At the mouth of a 25-wafer cassette, this flange leads wafers 0.725 mm thick into their slots on one side and locates a second cassette placed mouth to mouth. Distances are from the centre plane and from the middle slot. Slots run at 6.35 mm pitch, with roots 101 mm out and 1.5 to 1.9 mm wide. Two bracket tabs, 5 x 2.5 mm, arrive at 98.75 out, ±81.75 along, with the 5 mm across. The other cassette's two pins, 4.5 mm in diameter, come at 111 out, ±88 along; they need ±0.25 mm of play along the pitch and ±0.5 mm across. The flange must stay within ±101.6 along, clear of a stage face, and within 130 out. At the end away from that face, the edge of a 2.5 mm end plate meets the flange's underside, 92 to 105.5 out and 99.1 to 101.6 along, and is welded to it. While the pair is rolled over, a pin may push with 24 N. Bakes reach 400 °C. We need 300 a year.

Wafer slots and pin holes have to agree, so both are laser-cut from one zero in 2.5 mm 316L sheet. The slots start 1.8 mm wide at the root and open at 8° a side along 9 mm teeth, to 4.2 mm below the rounded tips. That gives an entering wafer about 1.7 mm each way.

The pin holes are 5 mm along the pitch and 5.5 mm across, which is the play asked for. The outer edge lies 116.5 mm out and leaves 2.75 mm beyond each hole; its corners are rounded to 10 mm.

At 202 mm long, the flange stops 0.6 mm short of the stage face. At the other end it covers 1.9 mm of the end plate's edge, which leaves a small step for the weld. Two slots of 5.15 x 2.65 mm let the bracket tabs pass right through, where they can be welded and sealed.

The model, in build123d:

```python
"""Mouth flange."""

from math import radians, tan
from build123d import *

SHEET = 2.5
LENGTH = 203.2
TAB = 5
TAB_PLAY = 0.15
RELIEF = 0.6  # each end of the flange stops this far inside the ±101.6 limit
SLOTS, PITCH = 25, 6.35
ROOT_X, ROOT_WIDTH = 101, 1.8
TOOTH, FLANK_ANGLE, TIP_R = 9, 8, 0.6
FLARE = 2 * tan(radians(FLANK_ANGLE))
MOUTH_SLOT = [(0, ROOT_WIDTH), (TOOTH, ROOT_WIDTH + TOOTH * FLARE)]
COMB_LENGTH, SPINE = 160, 4.5
RINSE_GAP = 0.5  # with COMB_LENGTH, sets where the brackets stand
STRIP_MID = (SPINE - TOOTH) / 2
FLANGE_X, FLANGE_R = 116.5, 10  # outer lip
PIN_X, PIN_SPAN = 111, 176
PIN_HOLE, PIN_HOLE_LENGTH = 5, 5.5  # close along the pitch, longer across for the welded width
PIN_PLACES = [(PIN_X - ROOT_X, s * PIN_SPAN / 2) for s in (-1, 1)]
BRACKET_IN = COMB_LENGTH / 2 + RINSE_GAP
BRACKET_OUT = BRACKET_IN + SHEET


def toothed_strip(slot, tip_r, back, length):
    """A strip along y with the wafer slots: roots at x = 0, teeth toward -x."""
    tooth = slot[-1][0]
    flank = [(-depth, width / 2) for depth, width in slot]
    with BuildSketch() as strip:
        with Locations((-tooth, 0)):
            Rectangle(tooth + back, length, align=(Align.MIN, Align.CENTER))
        with GridLocations(0, PITCH, 1, SLOTS):
            Polygon(*flank, *[(x, -y) for x, y in reversed(flank)], align=None, mode=Mode.SUBTRACT)
        fillet(strip.vertices().group_by(Axis.X)[0].sort_by(Axis.Y)[1:-1], tip_r)
    return strip.sketch


def flange_blank():
    with BuildSketch() as outline:
        add(toothed_strip(MOUTH_SLOT, TIP_R, FLANGE_X - ROOT_X, LENGTH - 2 * RELIEF))
        fillet(outline.vertices().group_by(Axis.X)[-1], FLANGE_R)
        with Locations((STRIP_MID, 0)), GridLocations(0, BRACKET_IN + BRACKET_OUT, 1, 2):
            Rectangle(TAB + TAB_PLAY, SHEET + TAB_PLAY, mode=Mode.SUBTRACT)
    return outline.sketch


with BuildPart() as flange:
    with BuildSketch():
        add(flange_blank())
        with Locations(*PIN_PLACES):
            SlotOverall(PIN_HOLE_LENGTH, PIN_HOLE, mode=Mode.SUBTRACT)
    extrude(amount=SHEET)

result = flange.part
```
